Five of these parts turn with the spindle of a rotary table, interleaved with fixed plates, and when an air piston squeezes the pack with 38.4 kN they must hold the table against 5450 N m, or 1090 N m each, with a friction of 0.10 and no play in rotation. About the spindle's axis, each is gripped between rings 178 mm in outside diameter by sixteen M12 screws on a 152 mm circle, with a 127.85 mm pilot passing through its middle, and the fixed plates offer a flat band from 296 to 356 mm in diameter. Released, each has 0.1 mm of air on either side; clamped, the one farthest from the fixed end is pushed 0.9 mm along the axis at the band while its middle stays put, every time the table is locked; we need 60 a year.

The disc has to be stiff in rotation and soft along the axis, which a thin flat ring does without splines or their play. An outside of 352 mm uses the plates' band to within 2 mm of its edge. The mean rubbing radius is then 162 mm, and two faces hold 2 × 0.10 × 38.4 kN × 0.162 m = 1240 N m against 1090.

Between the grip at 178 mm and the band at 296 mm, 59 mm of free width does the bending. Taken as a strip held at both ends, 1 mm steel pushed over by 0.9 mm sees about 3 × 206,000 × 1 × 0.9 / 59² = 160 MPa. A ring can't narrow freely as a strip does, and it carries the same force round a shorter circle at the grip than at the band; together these raise the stress at the grip's edge to about 210 MPa, which hardened and tempered spring strip still bears at every locking. Twice the thickness would take eight times the force to flex, and that force is lost to clamping.

In rotation the weakest place is between the 13 mm screw holes: 14.3 kN over 270 mm² is 53 MPa. The 128.5 mm bore clears the pilot.

Strip that is already hardened and tempered is laser-cut, so no heat treatment follows to warp it, and then blackened.

The model, in build123d:

```python
"""Brake disc."""

from math import cos, radians, sin
from build123d import *

TAIL_PILOT = 128
DISC_D = 352
DISC_T = 1
DISC_BOLTS = (152, 16, 0)
DISC_BORE = TAIL_PILOT + 0.5
CLEAR = {3: 3.6, 5: 5.5, 6: 6.6, 8: 9, 10: 11, 12: 13, 16: 17.5, 20: 22}
PX = (1, 0, 0)
PY = (0, 1, 0)
UP = (0, 0, 1)
STANDING = (Align.CENTER, Align.CENTER, Align.MIN)
CUT = Mode.SUBTRACT


def place(origin, z_dir=UP, x_dir=None):
    return Location(Plane(origin=origin, x_dir=x_dir or (PY if abs(z_dir[0]) > 0.9 else PX), z_dir=z_dir))


def circle(d, count, first=0):
    return [(d / 2 * cos(radians(first + 360 * k / count)), d / 2 * sin(radians(first + 360 * k / count))) for k in range(count)]


def level(points, z):
    return [(a, b, z) for a, b in points]


def rod(points, along, d, length, mode=Mode.ADD):
    with Locations(*[place(p, along) for p in points]):
        Cylinder(d / 2, length, align=STANDING, mode=mode)


def drill(points, along, d, depth):
    rod(points, along, d, depth, CUT)


with BuildPart() as piece:
    Cylinder(DISC_D / 2, DISC_T, align=STANDING)
    Hole(DISC_BORE / 2)
    drill(level(circle(*DISC_BOLTS), 0), UP, CLEAR[12], DISC_T)

result = piece.part
```
